On the outer side of a robot's upper arm, at the elbow end, a round pocket holds the screws that carry the forearm, and a grease drain plug. Close it against spatter and dust.

- The pocket is 88 mm across and 37 deep; nothing in it reaches its mouth.
- Round it lies a milled rim, 122 mm across.
- The rim has four M4 threads on a 102 mm circle, at 45 degrees to the arm's length.

No load but a knock from a workpiece or a cable. It moves with the arm, so weight counts a little, and it comes off when the grease is changed. It is painted with the arm. One per robot, 300 robots a year.

Since nothing stands out of the pocket, a flat disc is enough. I cut it by laser from 3 mm aluminium sheet, deburr it and paint it like the arm. There is no tool to pay for, and at about 85 g it weighs a third of what steel would.

The disc is 116 mm across, so 3 mm of the rim shows all round and a slightly rough casting edge doesn't matter. That overlaps the pocket by 14 mm.

Four 4.5 mm holes sit on the 102 mm circle, midway across this overlap: 4.75 mm of sheet remains outside each hole, and the same width of rim lies between the hole and the pocket. The screws therefore press the sheet flat on metal and don't bow it into the pocket. At 3 mm it also stands a knock over the open 88 mm.

The part in build123d (millimetres):

```python
"""Elbow cap."""

from typing import NamedTuple
from build123d import *

ARM_L = 615
CLEAR = {3: 3.4, 4: 4.5, 5: 5.5, 6: 6.6, 8: 9, 10: 11, 12: 13.5, 16: 18}
LINK_DOWEL = (0, 8, 20)


class Reducer(NamedTuple):
    name: str
    d: float
    flange: float
    circle: float
    count: int
    screw: int
    pilot: float
    pilot_l: float
    nose: float
    nose_z: float
    out_d: float
    out_z: float
    out_circle: float
    out_count: object
    out_screw: int
    out_depth: float
    bore: float
    grams: tuple
    dowel: tuple
    dowel_turn: float


REDUCER_3 = Reducer("cycloidal reducer, size 20, 121 to 1, 167 N m", 145, 18, 133, 16, 6, 124, 28, 122, 25, 105, 35, 66, 6, 10, 20, 32, (1900, 2650, 150), LINK_DOWEL, 30)
CASE_3_Y = -25


class Hub(NamedTuple):
    x: float
    reducer: Reducer
    radius: float
    face: float  # toward the reducer
    seat: float
    floor: float  # under the screws' heads
    pocket: float
    cap_y: float
    cap: float


HUB_3 = Hub(ARM_L, REDUCER_3, 66, -51, CASE_3_Y - REDUCER_3.out_z, -80, 88, -117, 116)
CAP_T = 3
h = HUB_3

with BuildPart() as cap:
    with BuildSketch():
        Circle(h.cap / 2)
        with PolarLocations(h.cap / 2 - 7, 4, 45):
            Circle(CLEAR[4] / 2, mode=Mode.SUBTRACT)
    extrude(amount=CAP_T)

result = cap.part
```
